- One side of a robot's boxed upper arm; it carries the shoulder and elbow drives.
- Datum: shoulder axis (0, 0), outer face z = 0. Elbow axis at (324.2, -66).
- Each drive: Ø70 spigot, 5 long; M4 threads on Ø82 at 45° steps, one place taken by a Ø5 pin, at 0° (shoulder) and 145° (elbow). Gauge hole Ø4 at R48, 112.5° on from the pin.
- Four webs, M4: y = ±41 at x = 47, 86, 125, 164, 203, and (233, 41). From (230, 0), turned -35°: +41 at -3, 24, 82; -41 at 24, 82.
- Two boards, M2.5 on 50 x 28: at (110, 8), and at (226, -6) turned -25°.
- Cover: eight M3, on R47 at 180° and ±108° about (107, 0), at 0° and ±72° about (230, 0), and at (168.5, ±47). Air passes at both centres.
- Rubber stops meet the edges 53.5 mm off the axes' line: 2.35 kN on 24 mm, from z = 0 to 4.
- A fork cheek moves 1.5 mm outside.
- Drive peak 123 N m. One a year.

The spigots are 5 mm long, so the plate is 5 mm: 6061, milled flat while taped down on one side and then the other, and anodised.

At the Ø82 circle 123 N m is 3.0 kN. Seven M4 at about 4 kN hold 7 × 4 × 0.15 = 4.2 kN by friction, and the pin clocks the drive. With a cheek 1.5 mm away no head may stand proud, so the drive and web screws are countersunk from outside. Each countersink takes 2.2 mm and leaves 2.8 under it.

The outline follows the bent line between the axes at 53.5 mm, with round ends. It gives the rubber stops their edge, where 2.35 kN on 24 x 4 mm is 24 MPa. Ø38 holes behind the cover's two vents let the air through, and the cover's screws and the boards' standoffs have their threads in the plate itself.

The part in CadQuery (millimetres):

```python
"""Upper arm rear plate. Carries J2, J3 and their boards; z = 0 is its outer face."""

from math import cos, radians, sin
import cadquery as cq


def polar(radius, angle, centre=(0, 0)):
    return (centre[0] + radius * cos(radians(angle)), centre[1] + radius * sin(radians(angle)))


def ring_of(diameter, count, start=0):
    return [polar(diameter / 2, start + 360 * k / count) for k in range(count)]


def both_sides(*points):
    return [(x, side * y) for x, y in points for side in (1, -1)]


def corners(x, y, centre=(0, 0)):
    return [(centre[0] + i * x, centre[1] + j * y) for i in (1, -1) for j in (1, -1)]


def located(point, angle=0):
    return cq.Location((point[0], point[1], 0), (0, 0, 1), angle)


def placed(place, points):
    return [(place * located(p)).toTuple()[0][:2] for p in points]


UPPER_LENGTH, KNEE_LENGTH, KNEE_BEND = 230, 115, -35
GAUGE_PIN, GAUGE_ANGLE = 4, 112.5  # mastering: a gauge pin passes two reamed holes, which bear no load, at each joint's zero
KNEE = (UPPER_LENGTH, 0)
ELBOW = polar(KNEE_LENGTH, KNEE_BEND, KNEE)
ORIGIN = [(0, 0)]
LEAD_IN = 0.5
CLEAR = {4: 4.5}
SUNK_HEAD = 2.24  # ISO 10642, times the thread

# J1, J2, J3
PLATE, SPIGOT, TIES = 5, 70, 8
MOUNT_SCREW, MOUNT_CIRCLE, STOP_PIN, GAUGE_RADIUS = 4, 82, 5, 48
around = ring_of(MOUNT_CIRCLE, TIES)
STOP_AT, MOUNT_HOLES = around[:1], around[1:]

DRIVER_HOLES = corners(25, 14)
BOARD_SCREW = 2.5
ARM_RADIUS = 53.5
LOWER_VENT = (107, 0)
UPPER_VENTS = [LOWER_VENT, KNEE]
OVAL_RIM = [polar(47, a, KNEE) for a in (0, 72, -72)] + [polar(47, 180 + a, LOWER_VENT) for a in (0, 72, -72)] + both_sides(((LOWER_VENT[0] + KNEE[0]) / 2, 47))
WEB_OFFSET = 41
LOWER_RUN, KNEE_RUN, LOWER_POSTS = located((0, 0)), located(KNEE, KNEE_BEND), [47 + 39 * k for k in range(5)]
WEBS = {"Outer web": (LOWER_RUN, 1, LOWER_POSTS + [233]), "Inner web": (LOWER_RUN, -1, LOWER_POSTS),
        "Outer knee web": (KNEE_RUN, 1, [-3, 24, 82]), "Inner knee web": (KNEE_RUN, -1, [24, 82])}
AIR_HOLE = 38
UPPER_DRIVERS = [located((110, 8), 180), located((226, -6), -25)]

J3_IN_UPPER = located(ELBOW, 180 + KNEE_BEND)
JOINTS = [located((0, 0)), J3_IN_UPPER]
WEB_SCREWS = [p for run, side, posts in WEBS.values() for p in placed(run, [(x, side * WEB_OFFSET) for x in posts])]


def at_joints(points):
    return [p for place in JOINTS for p in placed(place, points)]


def upper_plate(thickness):
    """Two straight runs, bent at the upper vent."""
    radius, middle = ARM_RADIUS, 90 + KNEE_BEND / 2
    crook = polar(-radius / cos(radians(KNEE_BEND / 2)), middle, KNEE)
    return (
        cq.Workplane("XY")
        .moveTo(0, radius)
        .threePointArc((-radius, 0), (0, -radius))
        .lineTo(*crook)
        .lineTo(*polar(radius, KNEE_BEND - 90, ELBOW))
        .threePointArc(polar(radius, KNEE_BEND, ELBOW), polar(radius, KNEE_BEND + 90, ELBOW))
        .lineTo(*polar(radius, KNEE_BEND + 90, KNEE))
        .threePointArc(polar(radius, middle, KNEE), polar(radius, 90, KNEE))
        .close()
        .extrude(thickness)
        .edges("|Z")
        .edges(cq.selectors.NearestToPointSelector((crook[0], crook[1], thickness / 2)))
        .fillet(9)
    )


t = PLATE

# Seats, pins, vents and boards, from the inner face
part = (
    upper_plate(t)
    .faces(">Z").workplane(origin=(0, 0, t))
    .pushPoints(at_joints(ORIGIN)).cskHole(SPIGOT, SPIGOT + 2 * LEAD_IN, 90)
    .pushPoints(at_joints(STOP_AT)).hole(STOP_PIN)
    .pushPoints(at_joints([polar(GAUGE_RADIUS, GAUGE_ANGLE)])).hole(GAUGE_PIN)
    .pushPoints(UPPER_VENTS).hole(AIR_HOLE)
    .pushPoints(OVAL_RIM).hole(3)
    .pushPoints([p for place in UPPER_DRIVERS for p in placed(place, DRIVER_HOLES)]).hole(BOARD_SCREW)
)

# Countersunk screws, from the outer face, whose workplane has y reversed
screws = at_joints(MOUNT_HOLES) + WEB_SCREWS
part = (
    part.faces("<Z").workplane(origin=(0, 0, 0))
    .pushPoints([(x, -y) for x, y in screws])
    .cskHole(CLEAR[MOUNT_SCREW], SUNK_HEAD * MOUNT_SCREW, 90)
)

result = part
```
